A forklift's mast tilts on two fixed steel trunnions. This bearing sits between mast and trunnion.

- Trunnion: 49.92 mm in diameter, smooth, standing 34 mm out from the truck's frame.
- Housing: a 60 mm bore, 25 mm long, split across the middle by a bolted cap.
- Grease arrives through a 6 mm hole in the cap, halfway along the bore.
- Toward the truck's frame, which is 5 mm from the housing, steel shim rings of 62 mm outside diameter take up the sideways gap. The pack is 2 mm thick, or 0 to 4 mm as the welding comes out. The mast must not rub on them.
- Radial load up to 40 kN, nearly standing.
- Motion: 12° in all, at 4°/s.
- Dust, and greasing only at service.
- 240 a year.

Slow rocking under high load never builds an oil film, so the bearing needs a metal that runs on grease. Phosphor bronze does. At 40 kN the pressure is 40,000 / (50.2 x 27.5) = 29 MPa, which it carries at this speed.

The bore is 50.2 mm, which gives 0.28 mm of play before the cap is tightened. The cap's grip closes the bore by nearly 0.03 mm. The 0.25 mm that is left allows for two trunnions that are not perfectly in line. Outside, 60.03 mm is slightly larger than the housing, so the cap grips the bush and it cannot turn.

A flange 72 mm wide and 2.5 mm thick faces the shims and takes the side thrust in place of the mast.

A groove 6 mm wide runs round the outside at mid-length, under the grease hole. The bush can therefore go in at any angle. Four 4 mm holes lead from the groove to the trunnion. The groove is 1.25 mm deep and leaves 3.6 mm of wall. All of it is turned from bar and drilled.

The model, in CadQuery:

```python
"""Pivot bush. The cap's nipple feeds the groove, and four holes lead the grease to the trunnion."""

import cadquery as cq

EDGE = 0.6  # chamfer on turned pieces

PIVOT_T = 25
PIVOT_BORE = 60
BUSH_FLANGE = 2.5
BUSH_GROOVE = (PIVOT_BORE - 2.5, PIVOT_T / 2 - 3, PIVOT_T / 2 + 3)

outer = (PIVOT_BORE + 0.03) / 2
groove = BUSH_GROOVE[0] / 2
flange = 72 / 2
inner = 50.2 / 2
top = PIVOT_T + BUSH_FLANGE

# Turned profile (r, z), with its outer corners chamfered
profile = [
    (inner + EDGE, 0),
    (outer - EDGE, 0),
    (outer, EDGE),
    (outer, BUSH_GROOVE[1]),
    (groove, BUSH_GROOVE[1]),
    (groove, BUSH_GROOVE[2]),
    (outer, BUSH_GROOVE[2]),
    (outer, PIVOT_T),
    (flange - EDGE, PIVOT_T),
    (flange, PIVOT_T + EDGE),
    (flange, top - EDGE),
    (flange - EDGE, top),
    (inner + EDGE, top),
    (inner, top - EDGE),
    (inner, EDGE),
]

piece = cq.Workplane("XZ").polyline(profile).close().revolve(360, (0, 0), (0, 1))

# Four grease holes, out of the groove
for plane in ("YZ", "XZ"):
    drill = (
        cq.Workplane(plane, origin=(0, 0, PIVOT_T / 2))
        .circle(4 / 2)
        .extrude(PIVOT_BORE, both=True)
    )
    piece = piece.cut(drill)

result = piece
```
